A trim piece is wanted for the top of each propeller hub on a black toy quadcopter. It hides the propeller's screw and should catch the eye from across a garden.

The hub is 9.9 mm across at the top. Down from that face there is a round seat, 7.6 mm wide and 2.9 deep. A bead narrows it to 7.24 mm between 0.3 and 0.6 mm down. The screw's head stands in the seat: 4.6 mm across for the first 0.4 mm, then 3.2 mm, 1.4 mm high in all. Two notches in the hub's rim, from 4.2 mm radius outward, are for a small screwdriver.

It spins at up to 7,600 rpm and must neither fly off nor shake, yet the owner takes it off to change a propeller. The hub's face is 54 mm above the ground, and the folded machine must stay under 65. Four to a machine, 400,000 a year.

Bright metal shows best on black, so this is an ABS moulding with chrome plating, since ABS takes plating well. It is a body of revolution, which keeps it in balance at speed.

The dome is 9.4 mm across and 4.5 mm high, which brings the machine to 58.5 mm. Its edge overhangs the hub's notches by 0.5 mm, enough for a screwdriver to lift it.

Below the dome a skirt goes 2.4 mm into the seat. It is 7.56 mm across, with a neck of 7.2 mm just under the dome. The hub's bead lies in that neck, and 0.16 mm of skirt a side catches beneath it. The skirt's lower end is tapered, so that it pushes in by thumb. These are sizes over the plating. Copper, nickel and chrome add about 0.03 mm a side, more than the skirt's 0.02 mm of play in the seat, so a skirt moulded at 7.56 mm would end up 0.01 mm a side too wide for it. The moulding is therefore 0.03 mm a side smaller at skirt and neck, 7.5 and 7.14 mm across, and the model below draws it so.

Inside it is hollow, about 5.3 mm wide, to pass over the 3.2 mm part of the screw's head; the 4.6 mm part ends 0.1 mm below the skirt. The hollow also keeps the dome's wall near 1.3 mm at the top, against sink marks under the chrome. Toward the edge the wall grows to about 2 mm, and a sink mark can still show there: look for it on the first plated caps.

CAD program (CadQuery, mm):

```python
"""Cap."""

import cadquery as cq

CAP_R, CAP_H, CAP_SEAT_D, CAP_SKIRT_H, CAP_WALL, CAP_BEAD = 4.7, 4.5, 7.6, 2.4, 1.15, 0.18  # as deep a bead as strips out of the mould
PLATING = 0.03  # a side; skirt and neck are moulded this much smaller

skirt, neck, inner = CAP_SEAT_D / 2 - 0.02 - PLATING, CAP_SEAT_D / 2 - CAP_BEAD - 0.02 - PLATING, CAP_SEAT_D / 2 - CAP_WALL
cap = (
    cq.Workplane("XZ")
    .moveTo(inner - 0.05, 0.6)
    .lineTo(inner, -CAP_SKIRT_H)
    .lineTo(neck - 0.05, -CAP_SKIRT_H)
    .lineTo(skirt, 0.6 - CAP_SKIRT_H)
    .lineTo(skirt, -0.9)
    .lineTo(neck, -0.6)
    .lineTo(neck, 0)
    .lineTo(CAP_R, 0)
    .threePointArc((CAP_R * 0.73, CAP_H * 0.7), (0.4, CAP_H))
    .lineTo(0, CAP_H)
    .lineTo(0, CAP_H - 1.3)
    .lineTo(0.4, CAP_H - 1.3)
    .threePointArc((inner * 0.73, CAP_H - 2.1), (inner - 0.05, 0.6))
    .close()
    .revolve(360, (0, 0, 0), (0, 1, 0))
)

result = cap
```
